- Clamps the gear cable on the arm of a front derailleur; loosened and retightened at every cable change.
- Datum: the arm's clamping face. Its M5 hole is tapped right through, 7.9 mm deep.
- Between bolt and arm lies a steel washer, 10 mm across, 1.5 mm thick, with a 5.3 mm hole. The 1.2 mm cable under it stands 0.8 mm out of its groove.
- The bolt's end must not come out of the arm's far side.
- Tightened to 5 N m with a hexagon key.
- Holds 150 N of cable pull in rain and salt.
- Wanted: 30,000 a year.

The shank's length is caught between two needs: enough thread in soft aluminium, and no end standing out of the arm. At 9 mm, less the 1.5 mm washer, it reaches 7.5 mm into a 7.9 mm hole even with no cable. With the cable in place, 6.7 mm of M5 thread engages, or 1.3 diameters.

The head takes a 5 mm hexagon key in a socket 4.5 mm deep, which stands repeated use at 5 N m. It is 10 mm across and 7.5 mm high, above a collar 8 mm across and 1.7 mm high that bears on the washer.

Stainless 304 keeps the socket and thread from rusting between cable changes. The bolt is cold headed with its socket and the thread is rolled, and the cold work also strengthens the steel.

The model, in FreeCAD:

```python
"""Cable bolt, head up. z = 0 is the collar's face on the washer, 1.5 mm off the arm's clamping face with no cable in place."""

from math import cos, radians, sin

import FreeCAD as App
import Part
from FreeCAD import Vector

CABLE_HEAD_D, CABLE_HEAD_H, CABLE_COLLAR_D, CABLE_COLLAR_H, CABLE_KEY, CABLE_SOCKET = 10, 7.5, 8, 1.7, 5, 4.5
CABLE_M = 5
CABLE_L = 9

UNDER_HEAD_R = 0.4
TOP_R = 1.7
top = CABLE_COLLAR_H + CABLE_HEAD_H

# Thread, collar and rounded head
thread = Part.makeCylinder(CABLE_M / 2, CABLE_L, Vector(0, 0, -CABLE_L))
thread = thread.makeChamfer(0.5, [e for e in thread.Edges if e.CenterOfMass.z < -CABLE_L + 0.01])

collar = Part.makeCylinder(CABLE_COLLAR_D / 2, CABLE_COLLAR_H)

head = Part.makeCylinder(CABLE_HEAD_D / 2, CABLE_HEAD_H, Vector(0, 0, CABLE_COLLAR_H))
head = head.makeFillet(UNDER_HEAD_R, [e for e in head.Edges if e.CenterOfMass.z < CABLE_COLLAR_H + 0.01])
head = head.makeFillet(TOP_R, [e for e in head.Edges if e.CenterOfMass.z > top - 0.01])

piece = thread.multiFuse([collar, head]).removeSplitter()

# Hexagon socket
key_r = CABLE_KEY / cos(radians(30)) / 2
corners = [Vector(key_r * cos(radians(a)), key_r * sin(radians(a)), top) for a in range(0, 360, 60)]
hexagon = Part.Face(Part.makePolygon(corners + corners[:1]))
recess = hexagon.extrude(Vector(0, 0, -CABLE_SOCKET))

result = piece.cut(recess)
Part.show(result)
```
